This plate forms one side of a powered machinery skate for 10 t and holds the outer ends of its shafts. Positions are y/z in mm from the floor under the axle: a 40 axle at 0/67.5, a 25 idler pin at 93/67.5 and a 62 × 12 pinion bearing at 158.2/77.8, loaded to 27, 10 and 6 kN; M8 keeper screws at 36/67.5 and 62/67.5; M5 guard screws at ±34/125; M12 lifting eyes at ±55/112, screwed into 30 mm bosses that are welded to the plate's outer face; M5 brake-lever screws at −119/116 and −104/116, with two 8 mm cable ends at −143/111.5 and −143/120.5; and a shoe below, at z 18, with M6 screws at y ±50. Welded 10 mm crosswise plates stand at y ±77 (the rear one passes outward above z 112) and ±217, a cover lies at z 137.5, four M8 gearhead screws on a 100 circle round the pinion are driven from outside, the motor bay needs air, and 800 are made yearly.

Three shafts must line up with other plates in a welded frame, so I laser-cut the plate from 10 mm S355 and bore its three seats after welding. The axle's 27 kN on 40 × 9.5 mm of seat, less its lead-in chamfer, is about 71 MPa, which S355 carries easily.

Tabs at both ends and a slot at y −77 locate the crosswise plates for welding. At y 77 the slot is open at the top from z 112, so the rear plate can pass through.

Four 22 mm holes let the gearhead screws and their key through. They leave 8 mm of metal to the pinion seat. A 104 × 62 mm window with 15 mm corners airs the bay where no shaft needs the plate.

The M6 threads for the shoe run 16 mm up into the lower edge, with 2 mm of metal on either side. One upright slot, 20 × 10 mm, passes both cable ends.

CAD program (build123d, mm):

```python
"""Outer plate, drawn flat: x and y here are the brief's y and z, and z runs outward from the plate's inner face."""

import math
from build123d import *

PLATE = 10
HALF_LENGTH = 222
FRAME_LOW = 18  # underside of the plates
COVER_T = 1.5
COVER_TOP = 139
MOTOR_PLATE_X = 222
OUTER_X = 271
CROSS_Y = 72
TAB, TAB_Z, TAB_PLAY = 40, 90, 0.2
BRIDGE_Z = 112  # a cross plate bridges the idler from here up
WINDOW, WINDOW_AT = (104, 62), (-146, 61)  # in the outer plate, behind the side cover's skirt: air for the bay
BOSS_Y = 55
BOSS_Z = 112
EYE_D = 12
EDGE_THREAD = 12  # default depth of a blind thread; the shoe's threads take SHOE_THREAD instead
END_Y = HALF_LENGTH - PLATE
SEAT_Z = COVER_TOP - COVER_T
WHEEL_D = 135
WHEEL_BEARING = (40, 80, 28)  # BS2-2208-2RS, spherical rollers: C0 90 kN against 42 kN beside the gear, at peak torque with a whole side's load on one wheel
IDLER_BEARING = (25, 42, 30)  # NA 6905 needle bearing: C0 59 kN against 19 kN at peak torque
PINION_BEARING = (40, 62, 12)  # 6908-2RS: C0 10 kN against 6 kN at peak torque
KEEPER_SCREW_Y = (36, 62)
AXLE_Z = WHEEL_D / 2
MODULE = 3
PINION_TEETH, IDLER_TEETH, GEAR_TEETH = 18, 26, 36
MOTOR_RISE = 9  # degrees from the idler up to the pinion
GUARD_SCREWS = [(-34, 125), (34, 125)]
SHOE_SCREW_Y = 50
SHOE_THREAD = 16
IDLER_Y = MODULE * (GEAR_TEETH + IDLER_TEETH) / 2
PINION_Y = IDLER_Y + MODULE * (IDLER_TEETH + PINION_TEETH) / 2 * math.cos(math.radians(MOTOR_RISE))
PINION_Z = AXLE_Z + MODULE * (IDLER_TEETH + PINION_TEETH) / 2 * math.sin(math.radians(MOTOR_RISE))
SHOE_SCREWS = [(x, s * y) for x, y in ((OUTER_X + PLATE / 2, SHOE_SCREW_Y), (MOTOR_PLATE_X + PLATE / 2, CROSS_Y + PLATE / 2)) for s in (1, -1)]
FLANGE_CIRCLE = 100
ACCESS_D = 22
FLANGE_PITCH = FLANGE_CIRCLE * math.cos(math.radians(45))
LEVER_Y = -135
LEVER_Z = 116
LEVER_CRANK = 8
LEVER_SCREWS = (16, 31)
BOWDEN_SLOT = (20, 10)
LOW = (Align.CENTER, Align.CENTER, Align.MIN)
CUT = Mode.SUBTRACT
PITCH = {3: 0.5, 4: 0.7, 5: 0.8, 6: 1, 8: 1.25, 12: 1.75}
CLEAR, COVER_HOLE = {4: 4.5, 5: 5.5, 6: 6.6, 8: 9, 12: 13.5}, 6.5  # COVER_HOLE gives the guard's M5 screws some play
POINT, RUN_OUT, LEAD_IN = 0.3, 3, 0.5  # a 118 degree drill's point, in diameters; tap drill beyond its thread; chamfer of a bore


def grid(width, depth, x=0, y=0):
    return [(x + i * width / 2, y + j * depth / 2) for i, j in ((-1, -1), (1, -1), (1, 1), (-1, 1))]


def both_sides(half):
    """A symmetric outline from its right half."""
    return [*half, *((-x, y) for x, y in reversed(half))]


def rod(d, z0, z1, mode=Mode.ADD):
    with Locations((0, 0, z0)):
        Cylinder(d / 2, z1 - z0, align=LOW, mode=mode)


def circle(part, d, z):
    return next(e for e in part.edges().filter_by(GeomType.CIRCLE) if math.isclose(2 * e.radius, d) and math.isclose(e.arc_center.Z, z))


def drilled(d, depth):
    rod(d, 0, depth, CUT)
    with Locations((0, 0, depth)):
        Cone(d / 2, 0, POINT * d, align=LOW, mode=CUT)


def blind_thread(at, way, d=5, depth=EDGE_THREAD):
    with Locations(Plane(at, z_dir=way)):
        rod(d, 0, depth, CUT)
        drilled(round(d - PITCH[d], 1), depth + RUN_OUT)


def lead_in(part, *bores):
    """Chamfers the mouths of bores in a plate's upper face."""
    chamfer([circle(part, d, PLATE) for d in bores], LEAD_IN)


FLANGE_SCREWS = grid(FLANGE_PITCH, FLANGE_PITCH, PINION_Y, PINION_Z)
BOSSES = [(y, BOSS_Z) for y in (-BOSS_Y, BOSS_Y)]
LEVER_HOLES = [(LEVER_Y + u, LEVER_Z) for u in LEVER_SCREWS]
OUTER_THREADS = [((y, FRAME_LOW, PLATE / 2), (0, 1, 0)) for _, y in SHOE_SCREWS[:2]]  # of the shoe's screws


def tabs(*places):
    with Locations(*((x, TAB_Z) for x in places)):
        Rectangle(PLATE, TAB)


def slots(*places):
    with Locations(*((x, TAB_Z) for x in places)):
        Rectangle(PLATE + TAB_PLAY, TAB + TAB_PLAY, mode=CUT)


def holes(d, *places):
    with Locations(*places):
        Circle(d / 2, mode=CUT)


with BuildPart() as part:
    with BuildSketch():
        Polygon(*both_sides([(END_Y, FRAME_LOW), (END_Y, SEAT_Z)]), align=None)
        tabs(-END_Y - PLATE / 2, END_Y + PLATE / 2)
        slots(-CROSS_Y - PLATE / 2)
        with Locations((CROSS_Y + PLATE / 2, BRIDGE_Z)):
            Rectangle(PLATE + TAB_PLAY, SEAT_Z, align=(Align.CENTER, Align.MIN), mode=CUT)
        with Locations(WINDOW_AT):
            RectangleRounded(*WINDOW, 15, mode=CUT)
        holes(WHEEL_BEARING[0], (0, AXLE_Z))
        holes(IDLER_BEARING[0], (IDLER_Y, AXLE_Z))
        holes(PINION_BEARING[1], (PINION_Y, PINION_Z))
        holes(8, *((y, AXLE_Z) for y in KEEPER_SCREW_Y))
        holes(COVER_HOLE, *GUARD_SCREWS)
        holes(5, *LEVER_HOLES)
        with Locations((LEVER_Y - LEVER_CRANK, LEVER_Z)):
            SlotOverall(*BOWDEN_SLOT, rotation=90, mode=CUT)
        holes(CLEAR[EYE_D], *BOSSES)
        holes(ACCESS_D, *FLANGE_SCREWS)  # the gearhead's screws pass here
    extrude(amount=PLATE)
    lead_in(part, WHEEL_BEARING[0], IDLER_BEARING[0], PINION_BEARING[1])
    for at, way in OUTER_THREADS:
        blind_thread(at, way, 6, SHOE_THREAD)

result = part.part
```
